- Seals a condenser's air intake to the slotted rear panel of its housing, so that the fan draws room air and not warm air from inside.
- Datum: centre of the intake.
- Condenser casing: flat rim, 167.4 mm wide and 152 mm high outside, 7 mm broad all round.
- Rear panel: flat, parallel to the rim and 3 mm away from it. Its slots fill a field 150 mm wide and 138 mm high, on the same centre, and must stay open.
- The housing's wall has an edge 4 mm above the rim.
- The panel is screwed on and comes off whenever the condenser is brushed. Sheet metal tolerances change the 3 mm gap a little.
- Dusty room air at about 23 °C; no load but the panel's pressure.
- Yearly need: 300.

The gap is 3 mm but not exactly, since two sheet metal assemblies set it. I use soft foam 4 mm thick, which the panel squeezes by a quarter. If the gap comes out a few tenths wider, the foam still touches. Foam of 3 mm would leak at once.

The frame is as large as the casing's rim, 167.4 × 152 mm, and 7 mm broad, so all of it is backed by metal. Its window is 153.4 × 138 mm. That leaves 1.7 mm beside the slot field and ends level with it above and below, so no slot is covered.

It is cut in one piece with a steel-rule die, which is cheap enough for a few hundred a year. Four separate strips would leave a joint at each corner for warm air to pass.

The frame is glued to the casing. It then stays in place when the panel comes off, and the panel can be wiped flat.

The model, in build123d:

```python
"""Duct gasket."""

from build123d import *

LINE_R = 12.5
FINS = 60
FIN_T = 0.2
FIN_PITCH = 2.8
PASSES = 6
CORE_L, CORE_H = (FINS - 1) * FIN_PITCH + FIN_T, PASSES * 2 * LINE_R
CASE_T = 1
CASE_LIP = 7
DUCT_GASKET_T = 4
CASE_W = CORE_L + 2 * CASE_T
CASE_H = CORE_H + 2 * CASE_T

with BuildPart() as gasket:
    with BuildSketch():
        Rectangle(CASE_W, CASE_H)
        Rectangle(CASE_W - 2 * CASE_LIP, CASE_H - 2 * CASE_LIP, mode=Mode.SUBTRACT)
    extrude(amount=DUCT_GASKET_T)

result = gasket.part
```
